Between the steering rack of a field robot and each front wheel's arm runs a rod with a bought ball end at either end, and the distance between the balls has to be 178 mm, with a few millimetres of adjustment to set the wheels parallel. The ball ends have male M10 threads that begin 19 mm and finish 48 mm from the ball's centre, and each is secured by a 5 mm thin nut. The rod pushes and pulls with up to 1.43 kN, passes an opening that leaves 11 mm free round its axis, and gets wet and muddy; 40 are needed a year.

A plain round bar is enough, with a female thread at each end. I cut it 118 mm long, so it starts 30 mm from each ball: room for the nut and 6 mm of bare thread.

Bright S235 bar of 16 mm needs no turning outside and passes the opening with 3 mm to spare. Round the M10 thread it keeps a 3 mm wall, 122 mm², so 1.43 kN gives only 12 MPa. Zinc plating keeps the rust off.

The threads are 24 mm deep, and 18 of that is in use. Each end can therefore go in 6 mm further. Both are right-handed, so turning the rod doesn't change its length: one ball end has to be unbolted and screwed in or out, 1.5 mm a turn. For a setting made once at assembly I accept that. The ends are chamfered by 1 mm.

The model, in OpenSCAD:

```openscad
// Tie rod.

$fn = 96;

PITCH = 1.5;
ROD_L = 178;
ROD_INSET = 30;
ROD_THREAD = 24;
ROD_D = 10;
length = ROD_L - 2 * ROD_INSET;
TIE_ROD = [[7, 0], [8, 1], [8, length - 1], [7, length]];
eps = 0.01;

// Blind thread, drilled three pitches deeper.
module tapped(d, pitch, depth) {
    core = (d - pitch) / 2;
    deep = depth + 3 * pitch;
    rotate_extrude()
        polygon([
            [0, eps], [d / 2, eps], [d / 2, -depth], [core, -depth],
            [core, -deep], [0, -deep - 0.6 * core]
        ]);
}

difference() {
    rotate_extrude()
        polygon(concat([[0, 0]], TIE_ROD, [[0, length]]));
    translate([0, 0, length])
        tapped(ROD_D, PITCH, ROD_THREAD);
    rotate([180, 0, 0])
        tapped(ROD_D, PITCH, ROD_THREAD);
}
```
